- Base plate of a shaking parts feeder of about 60 kg, bolted to a flat table.
- Datum: the feeder's middle, y along its length, z = 0 on the table.
- Two upright walls, 12 mm thick, stand on it with their outer faces at x = ±116, from y = -285 to 530. They have M6 threads in their lower edges at x = ±110, y = -250, 0, 290 and 500.
- The table has M8 threads at x = ±133, y = -260, 110 and 515.
- Between the walls it carries a relay (M4 at x = ±49, y = 428) and two contactors (M4 at x = ±28, y = 20 and 110).
- Levers swing beside the walls, above z = 25.
- Between the walls, at x = 81, y = 190, a belt pulley reaches down to z = 10.7.
- Weight low down is welcome. Dry hall, 400 a year.

A flat plate does the whole job, so it is laser cut from 8 mm mild steel and zinc plated. Steel is cheaper than aluminium here, and its 15 kg lie at the very bottom. The belt pulley clears the plate by 2.7 mm, so it can't be made much thicker.

The plate is 290 mm wide. That gives a 29 mm strip outside each wall for the six table bolts. It is 825 mm long, 5 mm beyond the walls at each end.

The wall screws come from below. Their heads are countersunk 3.4 mm deep, so the bed lies flat on the table and 4.6 mm of steel remain under each head. The relay and contactor screws have threads in the plate itself, which is two diameters deep for M4; no nuts are needed underneath.

Holes that need threads or sinks are drilled in a jig after cutting, and the edges are broken for the hands that lift it.

The model, in build123d:

```python
"""Feeder bed."""

import math
from collections import namedtuple
from build123d import *

UP = (0, 0, 1)
DOWN = (0, 0, -1)
PITCH = {3: 0.5, 4: 0.7, 5: 0.8, 6: 1, 8: 1.25, 10: 1.5, 12: 1.75}
LEAD_IN = 0.5
CAST_DRAFT = 1.2
Holes = namedtuple("Holes", "kind d depth points way through pitch", defaults=(UP, False, None))


def lean(height, angle=CAST_DRAFT):
    return height * math.tan(math.radians(angle))


def both_sides(points, z):
    return [(x, side * y, z) for x, y in points for side in (1, -1)]


Unit = namedtuple("Unit", "x width length height feet")  # electric units that stand on the bed; their x is not used here
RELAY_UNIT = Unit(-24, 22.5, 87, 121, both_sides([(0, 49)], 0))
BED_W = 290
BED_T = 8
BODY_HALF = 116
BODY_FRONT = -285
BODY_BACK = 530
SIDE_T = 12
BED_BOLTS = [(x, y) for x in (-133, 133) for y in (-260, 110, 515)]
WALL_SCREWS_Y = (-250, 0, 290, 500)
FEEDER_RELAY_Y, CONTACTORS_Y = 428, (110, 20)
CONTACTOR_UNIT = Unit(0, 45, 58, 57, [(x, 0, 0) for x in (-28, 28)])
BED_HOLES = {
    "walls": Holes("sink", 6.6, BED_T, [(side * (BODY_HALF - SIDE_T / 2), y, 0) for side in (-1, 1) for y in WALL_SCREWS_Y], DOWN, True),
    "relay": Holes("tap", 4, BED_T, [(x, FEEDER_RELAY_Y, BED_T) for _, x, _ in RELAY_UNIT.feet], UP, True),
    "contactors": Holes("tap", 4, BED_T, [(x, y, BED_T) for y in CONTACTORS_Y for x, _, _ in CONTACTOR_UNIT.feet], UP, True),
}


def outline(corners, plane=Plane.XY):
    """A polygon; a third number rounds its corner."""
    points = [c[:2] for c in corners]
    if sum(a[0] * b[1] - a[1] * b[0] for a, b in zip(points, points[1:] + points[:1])) < 0:
        points.reverse()
    with BuildSketch(plane) as sketch:
        Polygon(*points, align=None)
        for radius in sorted({c[2] for c in corners if len(c) == 3}):
            round_ones = [c[:2] for c in corners if c[2:] == (radius,)]
            fillet([v for v in sketch.vertices() if any(math.dist((v.X, v.Y), p) < 1e-4 for p in round_ones)], radius)
    return sketch.sketch


def plate(x0, x1, y0, y1, t, r=0):
    extrude(outline([(x, y, r) if r else (x, y) for x, y in ((x0, y0), (x1, y0), (x1, y1), (x0, y1))]), t)


def turned(profile, mode=Mode.ADD):
    """Revolves (diameter, z) corners about z."""
    revolve(outline([(d / 2, z) for d, z in profile], Plane.XZ), Axis.Z, mode=mode)


def thread_pitch(holes):
    return holes.pitch or PITCH[holes.d]


def pilot_hole(holes):
    """Diameter and depth of the drill that opens a hole."""
    if holes.kind == "tap":
        return round(holes.d - thread_pitch(holes) + 0.01, 1), holes.depth + 2.5 * thread_pitch(holes)
    return (holes.d - 0.2, holes.depth + 1) if holes.kind == "ream" else (holes.d, holes.depth)


def sink_diameter(holes):
    return round(2.24 * math.floor(holes.d), 1)  # ISO 10642 head


def cut_holes(*sets):
    for holes in sets:
        d, depth = holes.d, holes.depth
        wall = [(d, 0), (d, -depth)]
        if holes.kind == "seat":
            wall[:1] = [(d + 2 * LEAD_IN, 0), (d, -LEAD_IN)]
        if holes.kind == "sink":
            wall[:1] = [(sink_diameter(holes), 0), (d, (d - sink_diameter(holes)) / 2)]
        tip = 0
        if holes.kind in ("drill", "tap", "ream") and not holes.through:
            pilot, reach = pilot_hole(holes)
            wall += [(pilot, -depth), (pilot, -reach)] if reach > depth else []
            tip = lean(pilot / 2, 20)
        with BuildPart(mode=Mode.PRIVATE) as cutter:
            turned([(0, 0), *wall, (0, wall[-1][1] - tip)])
        with Locations(*[Plane(p, z_dir=holes.way) for p in holes.points]):
            add(cutter.part, clean=holes is sets[-1], mode=Mode.SUBTRACT)


def pierce(d, points):
    with Locations(*[p[:2] for p in points]):
        Hole(d / 2)


with BuildPart() as bed:
    plate(-BED_W / 2, BED_W / 2, BODY_FRONT - 5, BODY_BACK + 5, BED_T, 8)
    pierce(9, BED_BOLTS)
    cut_holes(*BED_HOLES.values())

result = bed.part
```
